This hollow shaft carries the motor's rotor in an arm joint and drives the reducer's input. z is the joint's axis, output toward +z, in mm.

- Reducer input: steel stub, 26 outside, 18 inside, its end at z −27. The reducer's body begins at z −19. The stub locates the shaft. Its other end, at z 13.5, can be reached through the open bore of the reducer's output.
- Magnet ring: bore 33, z −48 to −28.
- Bearing 25 x 37 x 7: z −59 to −52, inner ring tight.
- Brake disc: bore 23 with one flat 11 from the axis; it must float between z −62 and −77.
- Encoder ring: bore 21, z −83.7 to −77.7, slid into place and locked by a set screw. A board follows at z −85.
- A cable tube, 16 outside, passes through everything at a different speed.

Up to 3,000 rpm; motor peak 1.1 N m, brake 1 N m. 60 a year.

The torque is tiny, so the fits decide this part. I turn it from C45 bar and blacken it.

At the front a socket of 25.96 mm is pressed over the 26 mm stub. With 37 mm outside and 6.3 mm of real contact, 0.04 mm of interference gives 56 MPa. At a friction of 0.12 that holds 45 N m, far above 1.1, with no key to unbalance it. Pressing takes about 3.4 kN on the rear end: 72 mm² at 48 MPa, which the thin steel wall bears. An anvil through the reducer's output must back the stub's other end meanwhile, or the reducer's bearings take that force.

Behind the socket the diameters only step down, 33, 28, 25, 23 and 21 mm, so everything goes on from the rear. The socket's back is the magnets' stop, and the 28 mm step is the bearing's.

One milled flat, 0.5 mm deep, drives the brake disc and lets it float. The encoder's seat is 0.02 mm under size, for sliding. The 18 mm bore leaves 1 mm all round the cable tube.

The part in OpenSCAD (millimetres):

```openscad
// Large rotor shaft.

$fn = 96;

SNUG = 0.01;
SLIDING = 0.02;  // sliding rings sit in G7 and on g6

body_z = -19;  // reducer

// input shaft
hollow = 18;
stub = 26;
socket = 37;

// motor and its 6805 bearing
stack = 16;
rotor = 33;
motor_z = -38;
bearing = [25, 37, 7];
wall_z = -52;
rear_z = -62;

// brake and encoders
brake_l = 15;
hub = 23;
ring_seat = 21;

SPACER_L = 8;
HUB_FLAT = 0.5;
READER_H = 0.9;
READER_GAP = 0.4;  // each ring slides on its shaft: with the board screwed down, it is pushed onto a feeler foil over its reader and locked there
RING_GAP = READER_H + READER_GAP;  // one encoder ring on each side of the board

brake_z = rear_z - brake_l;
board_z = brake_z - SPACER_L;
rotor_end = board_z + RING_GAP + 1;
rotor_z = motor_z + stack / 2 + 2;  // the front of the magnets

// The [radius, z] corners of a half section, with its chamfers.
// Each profile point is [diameter, z] or [diameter, z, chamfer].
function corners_of(profile) =
    let (n = len(profile), plain = [for (p = profile) [p[0] / 2, p[1]]])
    [for (k = [0 : n - 1])
        let (p = profile[k], here = plain[k], ends = [plain[(k + n - 1) % n], plain[(k + 1) % n]])
        each (len(p) > 2
            ? [for (end = ends) here + (end - here) / norm(end - here) * p[2]]
            : [here])];

bore = bearing[0] + SNUG;
front = body_z - 1;
step = wall_z - bearing[2] - 0.5;

rotor_shaft_profile = [
    [stub - 0.04, front, 0.3],
    [socket, front, 0.3],
    [socket, rotor_z],
    [rotor - 0.03, rotor_z],
    [rotor - 0.03, wall_z + 3, 0.3],
    [bore + 3, wall_z + 3],
    [bore + 3, wall_z],
    [bore, wall_z],
    [bore, step, 0.3],
    [hub - 0.02, step],
    [hub - 0.02, brake_z],
    [ring_seat - SLIDING, brake_z],
    [ring_seat - SLIDING, rotor_end, 0.3],
    [hollow, rotor_end],
    [hollow, rotor_z + 1],
    [stub - 0.04, rotor_z + 1]
];

module shaft() {
    difference() {
        rotate_extrude()
            polygon(corners_of(rotor_shaft_profile));

        // drives the brake disc, which floats on it
        translate([hub / 2 - HUB_FLAT, -hub / 2, rear_z - brake_l - 1])
            cube([2, hub, brake_l + 1]);
    }
}

shaft();
```
